- Housing of a belt-driven three-cylinder water pump; 3,000 a year.
- Datum: crank axis at mid-shaft; x forward, y along shaft, z up (mm).
- Bearings 72 × 19, outer faces y = ±81.9; covers on y = ±85, four M6 on 62 × 62. Crank sweeps radius 49.
- Crossheads Ø32 at y = 0, ±40, working x = 76 to 135, side thrust 0.5 kN; their Ø14 × 28 cross pins must stay in even if they work loose.
- Oil seals Ø35, x = 147 to 155; leak space ahead, open below.
- Front x = 195: four M10 studs on 120 × 50, 5 kN each; Ø4 pins y = ±66.
- Rear opening x = -56: M6 on 141 × 120, centre z = 4.5.
- Feet z = -85: M10 at x = -30 and 140, y = ±50. Rails on y = ±59, M10 through-bolts x = -45 and 125, z = -75, 12.5 kN.
- M33 × 2 filler, x = 125; M10 × 1 side plug.

The case has to hold bearings, guides and studs in line while through-bolts squeeze its feet. I die-cast it in A380, with slides from the rear, front and both sides, 1° to 3° of draft and 0.6 mm of stock on the faces to be machined.

The crossheads run in bored tubes with 4.5 mm walls. The oil slots beside them reach only 6 mm above the pin's axis, so a 14 mm pin can't walk out.

The 12.5 kN of each bolt goes through struts between the feet, with 4 mm ones on both sides of the rear bolt. The pull still bows the floor upward. So the middle guide's rib stops short of the floor, and the outer ribs splay 25° toward its corners.

The space ahead of the oil seals has no floor, so leaked water falls out. Cores lighten the bosses and leave little to drill.

The part in build123d (millimetres):

```python
"""Crankcase."""

from functools import cache
from math import atan2, degrees, radians, sqrt, tan
from build123d import *

PITCH = 40
LANES = (-PITCH, 0, PITCH)
STUD_GRID = (120, 50)
GUIDE_PIN_D = 4
GUIDE_PIN_Y = 66
DRAFT, STOCK = 1.5, 0.6  # of the die castings
M6 = 6
M10 = 10
M10_CLEAR = 11
GLAND = 1.6
GLAND_W = 2.65
LEAD_IN = 1.2
CASE_REAR, CASE_FRONT = -56, 195
CASE_ROWS = [(CASE_REAR - STOCK, 80, 75, -65, 16), (70, 69.5, 60.5, -55.5, 11), (CASE_FRONT + STOCK, 59, 36, -36, 10)]
ROOM_ROWS = [(CASE_REAR - STOCK, 74.5, 69, -59, 12), (50, 66.5, 58, -52.5, 12), (156.5, 59, 39.5, -38, 11)]
ATTIC_ROWS = [(150, 53, 38.8, 32.7, 1), (177, 50, 35.2, 33.3, 0.8)]  # the hollow over the seal chamber
CORNER, CROWN, BLEND = 10, 3, 3
NOSE_X, NOSE_HALF, NOSE_TOP, NOSE_ROUND = 152, 71.5, 35, 9.5
CHAMBER_X, CHAMBER_HALF, CHAMBER_TOP, STUD_BOSS = 160.5, 67.5, 31, 20
BOSS_D, BOSS_Y, COVER_GRID = 102, 85, 62
SEAT_PAD, SEAT_PAD_Y, POCKET_R, POCKET_W, POCKET_DEEP = 96, 67, 44, 5.5, 14
GUIDE_D, GUIDE_WALL, GUIDE_X, GUIDE_WEB, GUIDE_RIB, GUIDE_HALF, OIL_SLOT = 32, 4.5, 85, 17, 2, 52, 12  # the slot's top edge lies below the crosshead pin's top, so the pin can't walk out
GUIDE_RIB_DEEP, GUIDE_RIB_SPLAY = 32, 25  # the cross bolts bow the floor: the middle rib stops short of it, the outer ones splay to its corners
OIL_SEAL_D = 35
OIL_SEAL_X = 147
PAD_X, PAD_Z, PAD_D, PAD_H, PAD_Y, SIDE_PLUG_AT = 133, -1.5, 33, 38, 68, (132, -12)  # the pad is kept low for an even wall
SWELL = [(47, 72.5, 3), (126, 67, 8)]  # the ridge from the boss to the pad: x, crest, radius
SIDE_PLUG_D = 10
SIDE_PLUG_PITCH = 1
SIDE_PLUG_L = 8
SIDE_SPOT_D, SIDE_SPOT_Y = 16, PAD_Y - 0.5  # the sealing ring's seat
FILLER_X, FILLER_D, FILLER_TOP = 125, 46, 62
FILLER_THREAD = 33
FILLER_PITCH = 2
FILLER_SEAT = 41
FILLER_GLAND = 2.4
FOOT_Z, FOOT_Y, FOOT_XS, FOOT_D, LUG_T, LUG_L = -85, 50, (-30, 140), 18.5, 4, 25
CROSS_XS, CROSS_Z, SKIRT_Y, SKIRT_Z, SKIRT_END = (-45, 125), -75, 61, -64.5, 144
STRUT_X = CROSS_XS[0] + 8  # the rear cross bolt's second strut
WEB_T, WEB_Z, WEB_BOSS = 3.5, -72, 8
M6_DEEP, STUD_DEEP, FOOT_DEEP, PIN_DEEP = 12.5, 22, 16, 16
BACK_CORE, STUD_CORE, FOOT_CORES = 22, 37, (21, 41)  # depths of the cores that lighten the bosses
BACK_BOSS, BACK_BOSS_L, BACK_CHAMFER = 11.5, 24, 6.5  # round the rear cover's screws
MOUTH_CUT, MOUTH_R, MOUTH_DEEP = 0.8, 7, 6.5  # the rear opening is milled so much wider for the cover's lip
BACK_MID = 4.5
BACK_GRID = (141, 120)
BEARING_D = 72
BEARING_LEAD = 0.5
BEARING_SEAT = BEARING_D - 0.02
RAIL_Y = 59
UP = (Align.CENTER, Align.CENTER, Align.MIN)
DOWN = (Align.CENTER, Align.CENTER, Align.MAX)
STUDS = [(s * STUD_GRID[0] / 2, t * STUD_GRID[1] / 2) for s in (-1, 1) for t in (-1, 1)]
COVER_SCREWS = [(s * COVER_GRID / 2, t * COVER_GRID / 2) for s in (-1, 1) for t in (-1, 1)]
BACK_SCREWS = [(s * BACK_GRID[0] / 2, BACK_MID + t * BACK_GRID[1] / 2) for s in (-1, 1) for t in (-1, 1)]
FEET = [(x, s * FOOT_Y) for x in FOOT_XS for s in (-1, 1)]
GUIDE_PINS = [(-GUIDE_PIN_Y, 0), (GUIDE_PIN_Y, 0)]
CYLINDERS = [(y, 0) for y in LANES]


def slope(angle):
    return tan(radians(angle))


def outline(*corners):
    """Half the section of a round piece, from its corners as (diameter, height)."""
    return Face(Wire.make_polygon([(d / 2, 0, z) for d, z in corners]))


def core_pin(d, deep, draft=DRAFT):
    """A cored hole, d across at z = 0, that narrows downward."""
    return Solid.make_cone(d / 2 - deep * slope(draft), d / 2, deep, Plane.XY.offset(-deep))


def drilled(d, deep):
    """A blind hole below z = 0, with the drill's point."""
    return Solid.revolve(outline((0, 0), (d, 0), (d, -deep), (0, -deep - d / 2 * slope(20))), 360, Axis.Z)


def tapped(d, pitch, deep):
    """A blind tapped hole below z = 0, drilled three pitches deeper."""
    return drilled(d - pitch, deep + 3 * pitch).fuse(Solid.make_cylinder(d / 2, deep, Plane.XY.offset(-deep)))


def seal_bore(d, deep, lead=LEAD_IN):
    """A flat-bottomed bore above z = 0, with a 30 degree lead-in for what is pressed into it."""
    return Solid.revolve(outline((0, 0), (d + 2 * lead * slope(30), 0), (d, lead), (d, deep), (0, deep)), 360, Axis.Z)


def crowned(half, top, bottom, corner=CORNER, crown=CROWN):
    """The case's section: crowned above and below, the sides drafted from the parting."""
    high, low = (half - top * slope(DRAFT), top - crown), (half + bottom * slope(DRAFT), bottom + crown)
    with BuildSketch() as section:
        with BuildLine():
            Polyline(low, (half, 0), high)
            ThreePointArc(high, (0, top), (-high[0], high[1]))
            Polyline((-high[0], high[1]), (-half, 0), (-low[0], low[1]))
            ThreePointArc((-low[0], low[1]), (0, bottom), low)
        make_face()
        fillet([v for v in section.vertices() if abs(v.Y) > 1], corner)
    return section.face()


def rounded(half, top, bottom, r):
    with BuildSketch() as section, Locations((0, (top + bottom) / 2)):
        RectangleRounded(2 * half, top - bottom, r)
    return section.face()


def diamond(grow=0):
    """Its sides cut off the room's rear corners, where the cover's screws go."""
    side = sum(BACK_GRID) / sqrt(2) - 2 * (BACK_CHAMFER - grow)
    return Pos(0, BACK_MID) * Rot(0, 0, 45) * Face.make_rect(side, side)


def back_mouth(grow=0):
    """The case's rear opening as milled, or a line that lies so far outside it."""
    half, top, bottom = ROOM_ROWS[0][1:4]
    out = MOUTH_CUT + grow
    with BuildSketch() as line:
        with Locations((0, (top + bottom) / 2)):
            Rectangle(2 * (half + out), top - bottom + 2 * out)
        add(diamond(out), mode=Mode.INTERSECT)
        fillet(line.vertices(), MOUTH_R + grow)
    return line.face()


def side_plane(side, y):
    return Plane((0, side * y, 0), x_dir=(1, 0, 0), z_dir=(0, side, 0))


@cache
def case_outside():
    """What the two halves of the die form."""
    with BuildPart() as case:
        loft([Plane.YZ.offset(x) * crowned(*row) for x, *row in CASE_ROWS])
        with BuildPart(mode=Mode.PRIVATE) as bearing_boss:
            Cylinder(BOSS_D / 2, 2 * (BOSS_Y + STOCK), rotation=(90, 0, 90))
        with BuildPart(mode=Mode.PRIVATE) as filler_boss:
            with BuildSketch(Plane.XY.offset(FILLER_TOP + STOCK)), Locations((FILLER_X, 0)):
                Circle(FILLER_D / 2)
            extrude(amount=-FILLER_TOP / 2, taper=-DRAFT)
        for boss in (bearing_boss.part, filler_boss.part):
            add(boss)
            fillet(case.edges(Select.NEW), BLEND)
        with Locations(Plane.YZ.offset(CASE_REAR - STOCK)), Locations(*BACK_SCREWS):
            add(Solid.revolve(outline((0, 0), (BACK_BOSS, 0), (BACK_BOSS - 3, BACK_BOSS_L - 4), (0, BACK_BOSS_L + 4)), 360, Axis.Z))
        with BuildPart() as nose:
            extrude(Plane.YZ.offset(NOSE_X) * crowned(NOSE_HALF, NOSE_TOP, -NOSE_TOP, crown=0.5), CASE_FRONT + STOCK - NOSE_X, dir=(1, 0, 0))
            split(bisect_by=Plane.XY)
            fillet(nose.faces().sort_by(Axis.X)[0].edges().filter_by(lambda e: e.center().Z > 1), NOSE_ROUND)
            mirror(about=Plane.XY)
        with BuildPart() as pads:
            with BuildSketch(side_plane(1, PAD_Y)), Locations((PAD_X, -PAD_Z)):
                SlotOverall(PAD_H, PAD_D, rotation=90)
            extrude(amount=-PAD_D / 2, taper=-3)
            fillet(pads.faces().sort_by(Axis.Y)[-1].edges(), 1.5)
            mirror(about=Plane.XZ)
        with BuildPart():
            for x, crest, r in SWELL:
                with BuildSketch(Plane.YZ.offset(x)), Locations(Pos(crest - r, 0) * Rot(0, 0, 180)):
                    Circle(r)
            loft()
            with BuildSketch(Plane.XY.offset(SKIRT_Z)), Locations((CROSS_XS[0], SKIRT_Y)):
                Rectangle(SKIRT_END - CROSS_XS[0], WEB_T, align=(Align.MIN, Align.MAX))
            extrude(amount=40, taper=-1)
            for x in FOOT_XS:
                with BuildSketch(Plane.XY.offset(FOOT_Z - STOCK)):
                    with Locations((x, FOOT_Y)):
                        Circle(FOOT_D / 2 + 0.2)
                    with Locations((x, RAIL_Y + STOCK / 2)):
                        Rectangle(LUG_L, LUG_T, align=Align.MAX)
                    with Locations((x - LUG_L, 0)):  # a strut from lug to lug bears the cross bolt's pull
                        Rectangle(LUG_T, RAIL_Y, align=Align.MIN)
                extrude(amount=50, taper=-1)
            mirror(about=Plane.XZ)
            with BuildSketch(Plane.XY.offset(FOOT_Z - STOCK)), Locations((STRUT_X, 0)):
                Rectangle(LUG_T, 2 * FOOT_Y)
            extrude(amount=40, taper=-1)
            with BuildSketch(Plane.XY.offset(WEB_Z)), Locations((FOOT_XS[1], 0)):
                Rectangle(WEB_T - 0.5, 2 * FOOT_Y)
                Circle(WEB_BOSS / 2)  # an ejector's boss
            extrude(amount=40, taper=-DRAFT)
        with Locations((FILLER_X, 0, FILLER_TOP + STOCK)):
            add(core_pin(FILLER_THREAD - FILLER_PITCH - STOCK, FILLER_TOP / 2), mode=Mode.SUBTRACT)
        for x, deep in zip(FOOT_XS, FOOT_CORES):
            with Locations((x, 0, FOOT_Z - STOCK)), GridLocations(0, 2 * FOOT_Y, 1, 2):
                add(core_pin(M10 - 1.8, deep, 1), rotation=(180, 0, 0), mode=Mode.SUBTRACT)
    return case.part


@cache
def case_room():
    """The rear slide: the oil room, less the bearing pads and the crosshead guides."""
    end = ROOM_ROWS[-1][0]
    with BuildPart() as room:
        loft([Plane.YZ.offset(x) * rounded(*row) for x, *row in ROOM_ROWS])
        extrude(Plane.YZ.offset(CASE_REAR - 1) * diamond(), CASE_FRONT - CASE_REAR, dir=(1, 0, 0), taper=1.1, mode=Mode.INTERSECT)
        loft([Plane.YZ.offset(x) * rounded(*row) for x, *row in ATTIC_ROWS])
        with BuildPart(mode=Mode.SUBTRACT) as pads:
            with BuildSketch(Plane.YZ.offset(-SEAT_PAD / 2)), GridLocations(2 * SEAT_PAD_Y + 20, 0, 2, 1):
                Rectangle(20, SEAT_PAD)
            extrude(amount=end + SEAT_PAD / 2, taper=-1)
            fillet(pads.edges().filter_by(Axis.Y).group_by(Axis.X)[0], 0.45 * SEAT_PAD)
        with BuildPart(mode=Mode.SUBTRACT):
            with BuildSketch(Plane.YZ.offset(GUIDE_X)):
                with Locations(*CYLINDERS):
                    Circle(GUIDE_D / 2 + GUIDE_WALL)
                Rectangle(GUIDE_RIB, GUIDE_RIB_DEEP, align=(Align.CENTER, Align.MAX))
                Rectangle(2 * BOSS_Y, GUIDE_WEB)
            with BuildSketch(Plane.YZ.offset(GUIDE_X)), Locations(*[Pos(side * PITCH, 0) * Rot(0, 0, side * GUIDE_RIB_SPLAY) for side in (-1, 1)]):
                Rectangle(GUIDE_RIB, BOSS_Y, align=(Align.CENTER, Align.MAX))
            extrude(amount=end + 1 - GUIDE_X, taper=-1.2)
            with BuildSketch(Plane.YZ.offset(GUIDE_X)):  # lets the oil in beside the crossheads
                Rectangle(2 * BOSS_Y - 10, OIL_SLOT)
                with GridLocations(2 * GUIDE_HALF + 20, 0, 2, 1):
                    Rectangle(20, GUIDE_D / 2 + GUIDE_WALL, align=(Align.CENTER, Align.MAX))
            extrude(amount=OIL_SEAL_X - 3 - GUIDE_X, taper=1.2, mode=Mode.SUBTRACT)
        with Locations(Plane.YZ.offset(CASE_REAR - STOCK)), Locations(*BACK_SCREWS):
            add(core_pin(M6 - 1.2, BACK_CORE, 1), rotation=(180, 0, 0))
    return room.part


@cache
def case_chamber():
    """The front slide: the seal chamber, open below, and the cores of guides and stud holes."""
    mouth = Plane.YZ.offset(CASE_FRONT + STOCK)
    with BuildPart() as chamber:
        with BuildSketch(mouth) as section:
            with Locations((0, CHAMBER_TOP)):
                Rectangle(2 * CHAMBER_HALF, 80, align=(Align.CENTER, Align.MAX))
            for holes, boss in ((STUDS, STUD_BOSS), (GUIDE_PINS, 1.8 * GUIDE_PIN_D)):
                with Locations(*[Pos(y, z) * Rot(0, 0, degrees(atan2(z, y))) * Pos(boss / 2, 0) for y, z in holes]):
                    SlotOverall(2 * boss, boss, mode=Mode.SUBTRACT)
        extrude(amount=CHAMBER_X - CASE_FRONT - STOCK, taper=DRAFT)
        with Locations(Plane.YZ.offset(CHAMBER_X)), Locations(*CYLINDERS):
            add(core_pin(OIL_SEAL_D - STOCK, CHAMBER_X - OIL_SEAL_X - STOCK))
            add(core_pin(GUIDE_D - STOCK, CHAMBER_X - GUIDE_X, 1.1))
        with Locations(mouth), Locations(*STUDS):
            add(core_pin(M10 - 1.8, STUD_CORE, 1))
    return chamber.part


@cache
def case_side_core(side):
    """A side slide: the bearing seat's core, the screw holes and the pockets between them."""
    face = side_plane(side, BOSS_Y + STOCK)
    with BuildPart() as core:
        with BuildSketch(face):
            with PolarLocations(0, 4):
                SlotArc(Edge.make_circle(POCKET_R, start_angle=-30, end_angle=30), POCKET_W)
        extrude(amount=-POCKET_DEEP, taper=3)
        with Locations(face):
            add(core_pin(BEARING_D - STOCK, BOSS_Y - SEAT_PAD_Y + 3, 2))
            with Locations(*COVER_SCREWS):
                add(core_pin(M6 - 1.2, M6_DEEP + 3.5, 1))
    return core.part


@cache
def make_crankcase():
    front, rear = Plane.YZ.offset(CASE_FRONT), Plane.YZ.offset(CASE_REAR)
    with BuildPart() as case:
        add(case_outside())
        for core in (case_room(), case_chamber(), case_side_core(-1), case_side_core(1)):
            add(core, mode=Mode.SUBTRACT)
        with Locations((CASE_REAR, 0, FOOT_Z)):  # the machined faces
            Box(CASE_FRONT - CASE_REAR, 2 * BOSS_Y, 200, align=(Align.MIN, Align.CENTER, Align.MIN), mode=Mode.INTERSECT)
        for side in (-1, 1):
            with Locations(side_plane(side, BOSS_Y)):
                Cylinder(BEARING_D / 2 + GLAND_W, GLAND, align=DOWN, mode=Mode.SUBTRACT)
                with Locations((0, 0, -GLAND)):
                    add(seal_bore(BEARING_SEAT, BOSS_Y - GLAND - SEAT_PAD_Y + 2, BEARING_LEAD), rotation=(180, 0, 0), mode=Mode.SUBTRACT)
                with Locations(*COVER_SCREWS):
                    add(tapped(M6, 1, M6_DEEP), mode=Mode.SUBTRACT)
            with Locations((0, side * (RAIL_Y + 10), SKIRT_Z)):  # the rail's seat
                Box(2 * CASE_FRONT, 20, 30, align=DOWN, mode=Mode.SUBTRACT)
        with Locations(*[(x, 0, CROSS_Z) for x in CROSS_XS]):
            Cylinder(M10_CLEAR / 2, 2 * BOSS_Y, rotation=(90, 0, 0), mode=Mode.SUBTRACT)
        with Locations(*[(*at, FOOT_Z) for at in FEET]):
            add(tapped(M10, 1.5, FOOT_DEEP), rotation=(180, 0, 0), mode=Mode.SUBTRACT)
        with Locations(front):
            with Locations(*CYLINDERS):
                Cylinder(GUIDE_D / 2, CASE_FRONT - GUIDE_X + 1, align=DOWN, mode=Mode.SUBTRACT)
                with Locations((0, 0, CHAMBER_X - CASE_FRONT)):
                    add(seal_bore(OIL_SEAL_D, CHAMBER_X - OIL_SEAL_X), rotation=(180, 0, 0), mode=Mode.SUBTRACT)
                Cylinder(OIL_SEAL_D / 2, CASE_FRONT - CHAMBER_X, align=DOWN, mode=Mode.SUBTRACT)
            with Locations(*STUDS):
                add(tapped(M10, 1.5, STUD_DEEP), mode=Mode.SUBTRACT)
            with Locations(*GUIDE_PINS):
                add(drilled(GUIDE_PIN_D, PIN_DEEP), mode=Mode.SUBTRACT)
        extrude(rear * back_mouth(), MOUTH_DEEP, dir=(1, 0, 0), mode=Mode.SUBTRACT)
        extrude(rear * back_mouth(LEAD_IN * slope(30)), 2 * LEAD_IN, dir=(1, 0, 0), taper=30, mode=Mode.SUBTRACT)
        with Locations(rear), Locations(*BACK_SCREWS):
            add(tapped(M6, 1, M6_DEEP), rotation=(180, 0, 0), mode=Mode.SUBTRACT)
        with Locations(side_plane(-1, SIDE_SPOT_Y)), Locations(SIDE_PLUG_AT):  # oil port
            Cylinder(SIDE_SPOT_D / 2, STOCK, align=UP, mode=Mode.SUBTRACT)
            add(tapped(SIDE_PLUG_D, SIDE_PLUG_PITCH, SIDE_PLUG_L + SIDE_PLUG_PITCH), mode=Mode.SUBTRACT)
        with Locations((FILLER_X, 0, FILLER_TOP)):
            Cylinder(FILLER_D, 2 * STOCK, align=UP, mode=Mode.SUBTRACT)
            Cylinder(FILLER_SEAT / 2, FILLER_GLAND, align=DOWN, mode=Mode.SUBTRACT)
            Cylinder(FILLER_THREAD / 2, FILLER_TOP / 2, align=DOWN, mode=Mode.SUBTRACT)
    return case.part


result = make_crankcase()
```
